We need a lid for the tail of a spraying drone, to keep spray and sun off the wiring; 500 a year, and it's what the customer looks at.

Datum is the frame plate's top on the centre line, x to the craft's right, y aft. M3 threads are at (±69, 288), (±108, 235) and (±145, 164), the last pair 3 mm lower. The tray below has rim corners at (±92, 321), (±147, 262) and (±147, 212). Leads on the plate reach 18 mm up.

The battery's holders fill x = ±92 from y = 120 to 234, and the pack lifts out upward. Their 2 mm flanges lie on the plate out to x = ±112, from y = 142 to 212. A 20 x 26 socket at (-126, 236) stands 22 mm high. Two 58 mm locking sleeves, which turn and slide outward, lie 28 mm below the datum. Their axes pass (±200, 221) at 38° to the cross axis, and the sleeves reach 41 mm inboard of there. The inboard 6 mm of each is a toothed rim, 59.5 mm across.

ASA stands years of sun without paint, and six screw bosses plus several openings in one shell suit injection moulding.

The leads decide the height: 21 mm outside with a 2 mm wall leaves 19 over their 18. The rim follows the tray's corners, then runs out into a wing on each side over the outer screws. It is a U, open at the front, and its bay is 92.5 mm to each side, half a millimetre clear of the battery's holders.

The sides lean 2° for the mould, and a 3 mm bevel runs round the top. Each screw sits at the bottom of a hollow 10 mm boss on a 3 mm floor, so short screws do and the load goes straight into the plate.

The socket comes through a 21 x 27 window. Notches in the rim pass the flanges, and round ones of 65 mm leave 3.5 mm about the sleeves and 2.75 mm about their toothed rims.

CAD program (CadQuery, mm):

```python
"""Tail deck. z = 0 is the frame plate's top; y points forward here, so the brief's y, which runs aft, is negative."""

import math
import cadquery as cq

LEFT, RIGHT = -1, 1
ROTOR_X, ROTOR_Y = 640, 565
ARM_ANGLE = 38  # off the cross axis
PLATE = 3
ROOT_H = 50  # also the room between two plates
ARM_REACH = 558  # from the butt faces to the rotor
ROOT_FRONT = -42
ROOT_ROW = 11
ROOT_FAR = -79
ROOT_COVER_SCREW = (ROOT_FAR, ROOT_ROW)
SLEEVE_D = 58
SHELL, SHELL_DRAFT = 2, 2
FLANK = [(92, 321), (147, 262), (147, 212)]
WING_TIP = (192, 180)
DECK_H, DECK_BEVEL, DECK_BAY = 21, 3, (92.5, 112, 234.5)
COVER_SCREWS = [(69, 288), (108, 235)]
BOSS_D, BOSS_BORE, BOSS_FLOOR = 10, 6.6, 3
SOCKET_AT = (-126, -236)
SOCKET = (20, 26)
BATTERY_Y = -177
HANGER_T = 2
HANGER_TAB = 70
CLEAR = 3.4
UP = cq.Vector(0, 0, 1)


def slope(angle):
    return math.tan(math.radians(angle))


def rectangle(x0, x1, y0, y1):
    return [(x0, y0), (x1, y0), (x1, y1), (x0, y1)]


def moved_in(corners, by):
    """The corners of a counterclockwise outline whose sides have all moved inward."""
    points = [cq.Vector(x, y, 0) for x, y in corners]
    result = []
    for a, b, c in zip(points[-1:] + points, points, points[1:] + points[:1]):
        n, m = (UP.cross(side).normalized() for side in (b - a, c - b))
        corner = b + (n + m) * (by / (1 + n.dot(m)))
        result.append((corner.x, corner.y))
    return result


def drafted(corners, *levels):
    """A solid through one outline at several levels (height, how far it has moved in there)."""
    wires = [
        cq.Wire.makePolygon([cq.Vector(x, y, z) for x, y in moved_in(corners, by)], close=True)
        for z, by in levels
    ]
    return cq.Workplane(obj=cq.Solid.makeLoft(wires, True))


def on_arm(u, v):
    """(x, distance from the middle) of a point u outward of the butt faces and v toward the pin."""
    a = math.radians(ARM_ANGLE)
    return (
        ROTOR_X + (u - ARM_REACH) * math.cos(a) + v * math.sin(a),
        ROTOR_Y + (u - ARM_REACH) * math.sin(a) - v * math.cos(a),
    )


def both_sides(half):
    return [(x, -y) for x, y in half] + [(-x, -y) for x, y in reversed(half)]


DECK_RIM = both_sides([*FLANK, WING_TIP, DECK_BAY[:2], DECK_BAY[::2]])


def deck_form(wall=0):
    knee, lean = DECK_H - DECK_BEVEL - 0.4 * wall, slope(SHELL_DRAFT)
    return drafted(
        DECK_RIM,
        (0, wall),
        (knee, wall + knee * lean),
        (DECK_H - wall, wall + knee * lean + DECK_H - wall - knee),
    )


# Hollow screw bosses, their counterbores and their holes
mouth = DECK_H - 1
grow = slope(0.6) * mouth
boss = cq.Solid.makeCone(BOSS_D / 2, BOSS_D / 2 + grow, mouth)
bore = cq.Solid.makeCone(BOSS_BORE / 2, BOSS_BORE / 2 + grow, mouth, cq.Vector(0, 0, BOSS_FLOOR))
hole = cq.Solid.makeCylinder(CLEAR / 2, BOSS_FLOOR + 2, cq.Vector(0, 0, -1))
screws = cq.Workplane("XY").pushPoints(both_sides(COVER_SCREWS + [on_arm(*ROOT_COVER_SCREW)]))

deck = (
    deck_form()
    .cut(deck_form(SHELL))
    .union(screws.eachpoint(lambda loc: boss.moved(loc)))
    .cut(screws.eachpoint(lambda loc: bore.moved(loc)))
    .cut(screws.eachpoint(lambda loc: hole.moved(loc)))
)

socket = cq.Workplane("XY").box(SOCKET[0] + 1, SOCKET[1] + 1, SHELL + 2)
deck = deck.cut(socket.translate((*SOCKET_AT, DECK_H - SHELL / 2)))

# For the hangers' flanges and the lock sleeves
x, half = DECK_BAY[0], HANGER_TAB / 2 + 1
sleeve_x, sleeve_y = on_arm(ROOT_FRONT - 15, 0)
a = math.radians(ARM_ANGLE)
for side in (LEFT, RIGHT):
    flange = drafted(
        rectangle(side * x - 5, side * x + 5, BATTERY_Y - half, BATTERY_Y + half),
        (-1, -0.2),
        (HANGER_T + 0.4, 0),
    )
    sleeve = cq.Solid.makeCylinder(
        (SLEEVE_D + 7) / 2,
        45,
        cq.Vector(side * sleeve_x, -sleeve_y, -(ROOT_H / 2 + PLATE)),
        cq.Vector(side * math.cos(a), -math.sin(a), 0),
    )
    deck = deck.cut(flange).cut(cq.Workplane(obj=sleeve))

result = deck
```
